A switchgear cabinet has two steel doors that meet in the middle, but only the rear one has locks, so it must hold the front one shut against the push of its rubber seal. Measured from the middle of the gap between them, each door begins 3 mm away with a 2 mm thick edge, folded back toward the cabinet and 1,793 mm high; 7 mm behind these edges stands the cabinet's middle post, on which the doors' seals press from 17 mm outward on either side. The rear door opens first and shuts last, and 40 of these parts are needed a year.

The front door needs something that reaches behind the rear door's edge. A flat strip does this. It is welded to the folded edge of the front door, and when the rear door shuts on it, the locks hold both.

The strip is 24 mm wide and centred on the gap. It crosses the 6 mm between the doors and reaches 9 mm past the edge of each. That still leaves 5 mm to the seals on both sides, so it can't lift them off the post.

I cut it by laser from 3 mm DC01, which welds to the door. Of the 7 mm in front of the post, 4 stay free. The rear door presses close beside the weld, only a gap's width away, so the strip hardly bends.

At 1,781 mm long it ends 6 mm short of the folded edges at top and bottom. It needs no bends or holes.

CAD program (OpenSCAD, mm):

```openscad
// Door lap strip, drawn where it stands in the machine: x points out of the cabinet,
// y runs from the front door to the rear one, and z up from the floor.
// The middle of the gap lies at y = 1800, and the doors' folded edges end at x = 1571.

$fn = 96;

BACK = 2535;
STEP = 1065;  // where the cabinet begins
TOP = 2435;
CABINET_Y = [STEP, BACK];
CABINET_Z = [622, TOP];
CABINET_FACE = 1595;
CABINET_DOOR = 24;
CABINET_DOOR_Z = inset(CABINET_Z, 6);

function about(middle, size) = [middle - size / 2, middle + size / 2];
function mid(span) = (span[0] + span[1]) / 2;
function inset(span, by) = [span[0] + by, span[1] - by];

module block(x, y, z) {
    translate([x[0], y[0], z[0]])
        cube([x[1] - x[0], y[1] - y[0], z[1] - z[0]]);
}

x = CABINET_FACE - CABINET_DOOR;
block([x - 3, x], about(mid(CABINET_Y), 24), inset(CABINET_DOOR_Z, 10));
```
